A tiller's top gearbox turns the drive through 90°. This is the driven gear, on the cross shaft. Distances run along that shaft from the point where the two shafts' axes cross.

1. Mate: a straight bevel pinion of 13 teeth, module 7 at the heel, 20° pressure angle, profile shift +0.2, face 20 mm, turning at 540 rpm. The cross shaft must turn at about 370 rpm.
2. Torque on this gear: 956 N m.
3. Shaft: six splines, 40 mm over, 32 mm root, 10 mm wide, starting at 43 mm. A 62 mm washer with a bolt closes the shaft's end there.
4. A bearing's inner ring, 56 mm across, faces the gear at 69 mm and sets its position. The outer ring must not be touched.
5. The gear enters the box through a 146 mm bore.
6. Splash oil. 400 a year.

The speeds ask for 13 × 540 / 370 = 19 teeth. At module 7 the pitch diameter is 133 mm and the pitch cone's half-angle 55.6°. The profile shift is −0.2, to balance the pinion's. Over the tips the gear measures 139 mm, so it passes the 146 mm bore.

At mid-face, 58.2 mm from the axis, the tooth force is 956 / 0.0582 = 16.4 kN. With a form factor of 0.35, that bends the teeth with 16,400 / (20 × 6.1 × 0.35) = 380 MPa. Hence 16MnCr5, turned, cut and case-hardened. The gaps have a full round root, which a ball mill can cut and which has no sharp corner.

The front is hollowed back to 43 mm, so the washer sits inside the ring of teeth. Behind, a 56 mm hub reaches to 69 mm and meets only the bearing's inner ring; that sets the mesh without shims.

The spline slots run through the full 26 mm and have 0.1 mm side play.

CAD program (FreeCAD, mm):

```python
"""Bevel gear."""

import FreeCAD as App
import Part
from FreeCAD import Vector
from math import acos, asin, cos, degrees, hypot, pi, radians, sin, tan


def polar(r, angle, start=(0, 0)):
    return (start[0] + r * cos(radians(angle)), start[1] + r * sin(radians(angle)))


CROSS_SPLINE = (40, 32, 10)
SPLINE_PLAY, SPLINE_ROOM, SLOT_R = 0.1, 1, 0.8
BACKLASH = 0.25
GEAR_HUB = 56
HUB_FILLET = 1.2
BEVEL_MODULE, BEVEL_FACE, BEVEL_ADDENDUM = 7, 20, 0.9
PINION, CROWN = (13, 0.2), (19, -0.2)  # the pinion is splined to its shaft, to give the cutter room
CONE = BEVEL_MODULE / 2 * hypot(PINION[0], CROWN[0])
CROWN_Z = (43, 62, 69)


def spline_bore(spline):
    return spline[1] + SPLINE_ROOM


def spline_slot(spline):
    length, width, height = spline[0] + SPLINE_ROOM, spline[2] + SPLINE_PLAY, 400
    box = Part.makeBox(length, width, height, Vector(-length / 2, -width / 2, -height / 2))
    return box.makeFillet(SLOT_R, [e for e in box.Edges if e.BoundBox.ZLength > height / 2])


def involute(m, z, shift, r):
    """Half a tooth's angle at radius r."""
    inv = lambda a: tan(a) - a
    return degrees((pi / 2 + 2 * shift * tan(radians(20)) - BACKLASH / m) / z + inv(radians(20)) - inv(acos(min(1, m * z / 2 * cos(radians(20)) / r))))


def cone_angle(gear):
    return degrees(asin(BEVEL_MODULE * gear[0] / 2 / CONE))


def bevel_blank(gear, levels, spline):
    """Blank of a straight bevel gear whose apex is the origin."""
    a, toe, (recess, back, hub) = cone_angle(gear), 1 - BEVEL_FACE / CONE, levels
    tip = polar(BEVEL_MODULE * (BEVEL_ADDENDUM + gear[1]), -a, polar(CONE, 90 - a))
    on_cone = lambda length, z: ((length - z * cos(radians(a))) / sin(radians(a)), z)
    toe_tip, bore = (tip[0] * toe, tip[1] * toe), spline_bore(spline) / 2
    outline = [
        (GEAR_HUB / 2, back + HUB_FILLET),
        (GEAR_HUB / 2, hub),
        (bore, hub),
        (bore, recess),
        on_cone(CONE * toe, recess),
        toe_tip,
        tip,
        on_cone(CONE, back),
        (GEAR_HUB / 2 + HUB_FILLET, back),
    ]
    points = [Vector(x, 0, z) for x, z in outline]
    x, z = polar(HUB_FILLET, 225, (GEAR_HUB / 2 + HUB_FILLET, back + HUB_FILLET))
    fillet = Part.Arc(points[-1], Vector(x, 0, z), points[0]).toShape()
    profile = Part.Wire(Part.makePolygon(points).Edges + [fillet])
    return Part.Face(profile).revolve(Vector(0, 0, 0), Vector(0, 0, 1), 360)


def bevel_gap(gear):
    """The gap at the heel, across the +x side of the pitch cone: involutes of the back cone."""
    a = cone_angle(gear)
    z = gear[0] / cos(radians(a))
    pitch = BEVEL_MODULE * z / 2
    base, tip = pitch * cos(radians(20)), pitch + BEVEL_MODULE * (BEVEL_ADDENDUM + gear[1]) + 1
    radii = [base + (tip - base) * (k / 4) ** 1.5 for k in range(5)]
    flank = [polar(r, 180 / z - involute(BEVEL_MODULE, z, gear[1], r), (-pitch, 0)) for r in radii]
    x, y = flank[0]
    s, c = sin(radians(a)), cos(radians(a))
    heel = lambda px, py: Vector(CONE * s + px * c, py, CONE * c - px * s)
    left = [heel(px, py) for px, py in flank]
    right = [heel(px, -py) for px, py in flank[::-1]]
    left_curve, right_curve = Part.BSplineCurve(), Part.BSplineCurve()
    left_curve.interpolate(left)
    right_curve.interpolate(right)
    return Part.Wire([
        left_curve.toShape(),
        Part.LineSegment(left[-1], right[0]).toShape(),
        right_curve.toShape(),
        Part.Arc(right[-1], heel(x - y, 0), left[0]).toShape(),  # a full round root, for a ball mill
    ])


gear = CROWN
levels = CROWN_Z
spline = CROSS_SPLINE

heel_gap = bevel_gap(gear)
gap = Part.makeLoft([heel_gap.scaled(f) for f in (0.97 - BEVEL_FACE / CONE, 1.03)], True, True)

wheel = bevel_blank(gear, levels, spline)
for i in range(gear[0]):
    wheel = wheel.cut(gap.rotated(Vector(0, 0, 0), Vector(0, 0, 1), 360 / gear[0] * i))

slot = spline_slot(spline)
for angle in (0, 60, 120):
    wheel = wheel.cut(slot.rotated(Vector(0, 0, 0), Vector(0, 0, 1), angle))

result = wheel.removeSplitter()
Part.show(result)
```
